Above the turning door of an indoor delivery robot, one part must carry the top cover with its touchscreen and aim a depth camera. Take the robot's upright axis at floor level as datum, −y ahead, in mm. Supports end at z = 900: spacers for M4 screws at (0, 0), (±72, −119) and (−146, −12), and two side rails at (±176, 0); the door sweeps below, up to z = 896. The cover bears at z = 903 with M5 inserts at (±176, 0) and (±113, −142). The camera, with M3 threads 80 apart in its back, looks forward and 55 degrees below level, the middle of its back at (0, −163, 914). Screen cables come up between x = ±54 near y = −113, a guest may lean on the screen with 100 N, and 1,500 are built a year.

With the door passing 4 mm underneath, the part can have no flanges turned down. A flat plate of 3 mm 5052 fills the height between supports and cover exactly, laser-cut with a single bend.

It is stiff enough because the supports are close to the loads. The worst spot is a front cover screw, 47 mm from its spacer. A hand on the screen's front corner puts nearly all of the 100 N there: 100 × 47 = 4,700 N mm over a strip 60 mm wide (90 mm³) makes 52 MPa, where 5052-H32 yields at 160 or more. The strip bends by about 0.4 mm.

At the front edge a tab 100 mm wide is bent up by 35 degrees. The camera screws to its underside, so the bend alone sets the viewing angle, and no separate bracket adds its own error.

At the sides the plate reaches x = ±186, over the rails, where one screw clamps rail, plate and cover together. Cover holes are 6 mm for M5, to take up the scatter of a large moulding. A window 108 x 30 mm lets the screen's cables through.

The model, in OpenSCAD:

```openscad
// Head plate. Lies above the door's sweep, on spacers and both seam rails, and carries the top cover; its front tab aims the depth camera.

$fn = 96;
eps = 0.01;

POCKET_BACK = [-146, 858];
POCKET_ROOF = 35;
WINDOW_UP = 46;
DECK_T = 3;
HEAD_Z = 903;
HEAD_SCREWS = [[176, 0], [-176, 0], [-113, -142], [113, -142]];  // the first two also pass through the seam rails
HEAD_SPACERS = [[0, 0], [-72, -119], [72, -119], [-146, -12]];
CAMERA = [140, 28, 30];
CAMERA_GAP = 6;
CAMERA_HOLES = 80;
CLEAR_M3 = 3.4;  // clearance holes
CLEAR_M4 = 4.5;
SIDES = [1, -1];  // left, right

// Middle of the camera's back, as [y, z]
CAMERA_BACK = POCKET_BACK
    + WINDOW_UP * [-cos(POCKET_ROOF), sin(POCKET_ROOF)]
    + (CAMERA_GAP + CAMERA[2]) * [sin(POCKET_ROOF), cos(POCKET_ROOF)];

under = HEAD_Z - DECK_T;
knee = CAMERA_BACK[0] + (CAMERA_BACK[1] - under) / tan(POCKET_ROOF);
root = knee + 2 * DECK_T * tan(POCKET_ROOF / 2);

// A closed outline from the corners of its left half.
function mirrored(points) = concat(
    points,
    [for (i = [len(points) - 1 : -1 : 0]) [-points[i][0], points[i][1]]]
);

// Points of an arc from angle a to angle b.
function arc(centre, r, a, b, steps = 24) =
    [for (i = [0 : steps]) let (w = a + (b - a) * i / steps) centre + r * [cos(w), sin(w)]];

// A closed outline with all its corners rounded, inner and outer.
module outline(points, radius) {
    offset(r = -radius) offset(delta = radius)
        offset(r = radius) offset(delta = -radius)
            polygon(points);
}

// Upright holes at [x, y] points, through the plate.
module bores(points, d) {
    for (p = points)
        translate([p[0], p[1], under - eps])
            cylinder(d = d, h = DECK_T + 2 * eps);
}

// The camera's tab, bent up from the plate with an inner radius of DECK_T.
module tab() {
    tip = CAMERA_BACK + 10 * [-cos(POCKET_ROOF), sin(POCKET_ROOF)];
    bend = [root, under + 2 * DECK_T];
    rotate([90, 0, 90])
        linear_extrude(CAMERA_HOLES + 20, center = true)
            polygon(concat(
                [tip],
                arc(bend, 2 * DECK_T, -90 - POCKET_ROOF, -90),
                [[root + 5, under], [root + 5, HEAD_Z]],
                arc(bend, DECK_T, -90, -90 - POCKET_ROOF),
                [tip + DECK_T * [sin(POCKET_ROOF), cos(POCKET_ROOF)]]
            ));
}

difference() {
    union() {
        translate([0, 0, under])
            linear_extrude(DECK_T)
                difference() {
                    outline(mirrored([[90, root], [100, -151], [124, -151], [186, -24], [186, 14]]), 5);
                    outline(mirrored([[54, -128], [54, -98]]), 6);  // way for the screen's cables
                }
        tab();
    }
    bores(HEAD_SPACERS, CLEAR_M4);
    bores(HEAD_SCREWS, 6);
    translate([0, CAMERA_BACK[0], CAMERA_BACK[1]])
        rotate([-POCKET_ROOF, 0, 0])
            for (s = SIDES)
                translate([s * CAMERA_HOLES / 2, 0, -eps])
                    cylinder(d = CLEAR_M3, h = DECK_T + 2 * eps);
}
```
